The last link between a 667 kN press ram and the work is a screw that closes the gap before pumping starts. Heights count from the ram's lower end face.

- Ram: M52 x 5 internal thread, 130 mm long from the face, then a 54 mm bore up to a solid stop at 305 mm.
- Customers' pressing tools fit a spigot 41 mm in diameter and 25 mm long. Without a tool, the spigot's end bears on the work.
- A handwheel below the ram turns the screw through a 7 mm dog, 9 mm below the face, its tip 21.5 mm from the axis. The wheel's underside is at 51 mm below; the retracted screw must reach past it.
- Travel: 178 mm, with a positive end stop, since the screw must never leave the ram.
- Full force may come at any extension.
- Greased by brush, in dusty sheds. 200 a year.

At 41 mm the customers' spigot is the weakest section: 667,000/1,320 = 505 MPa, and 558 MPa on its chamfered end face. That rules out plain steel. The screw is turned from 42CrMo4 and hardened to 34 HRC.

- **Length:** 360 mm. Retracted, the top meets the stop in the ram and the tip stands 4 mm below the handwheel.
- **Thread:** M52 x 5 over 310 mm. Fully out, about 98 mm is still engaged. Taking half the pitch cylinder as metal, shear is 667,000/(π x 48.75 x 98/2) = 89 MPa.
- **Keyway:** 7.5 mm wide for the 7 mm dog, its floor 21 mm from the axis, just clear of the dog's tip. It is open at the bottom and ends 227.5 mm above the screw's tip, where it meets the dog after 178 mm and stops the screw.
- **Upper end:** it has the same 41 x 25 mm spigot.

CAD program (OpenSCAD, mm):

```openscad
// Ram screw. z = 0 is its lower tip, 55 mm below the ram's lower end face when retracted.
// RAM_Z, WHEEL_Z and SCREW_Z count from the underside of the press's head channels, DOG_Z from WHEEL_Z.

$fn = 96;

RAM_L = 335;
RAM_Z = -215;
PISTON_SPIGOT = 30;
WHEEL_Z = -256;
DOG_Z = 32;
SCREW_THREAD = [52, 5];
SCREW_Z = -270;
SCREW_TRAVEL = 178;
SCREW_L = RAM_Z + RAM_L - PISTON_SPIGOT - SCREW_Z;
NOSE_D = 41;
NOSE_L = 25;
KEYWAY_W = 7.5;
KEYWAY_R = 21;
DOG_D = 7;
KEYWAY_END = WHEEL_Z + DOG_Z - SCREW_Z + SCREW_TRAVEL + DOG_D / 2;

d = SCREW_THREAD[0];
THREAD_CHAMFER = 3.5;
NOSE_CHAMFER = 1;

module blank() {
    rotate_extrude()
        polygon([
            [0, 0],
            // the lower spigot bears on the work or its tooling
            [NOSE_D / 2 - NOSE_CHAMFER, 0],
            [NOSE_D / 2, NOSE_CHAMFER],
            [NOSE_D / 2, NOSE_L],
            // threaded length
            [d / 2 - THREAD_CHAMFER, NOSE_L],
            [d / 2, NOSE_L + THREAD_CHAMFER],
            [d / 2, SCREW_L - NOSE_L - THREAD_CHAMFER],
            [d / 2 - THREAD_CHAMFER, SCREW_L - NOSE_L],
            // upper spigot
            [NOSE_D / 2, SCREW_L - NOSE_L],
            [NOSE_D / 2, SCREW_L - NOSE_CHAMFER],
            [NOSE_D / 2 - NOSE_CHAMFER, SCREW_L],
            [0, SCREW_L]
        ]);
}

// Flat-bottomed keyway on the +y side, open at the lower end of the thread
module keyway() {
    translate([0, d, 0])
        rotate([90, 0, 0])
            linear_extrude(d - KEYWAY_R)
                hull()
                    for (s = [-1, 1])
                        translate([0, s * (KEYWAY_END - KEYWAY_W / 2)])
                            circle(d = KEYWAY_W);
}

difference() {
    blank();
    keyway();
}
```
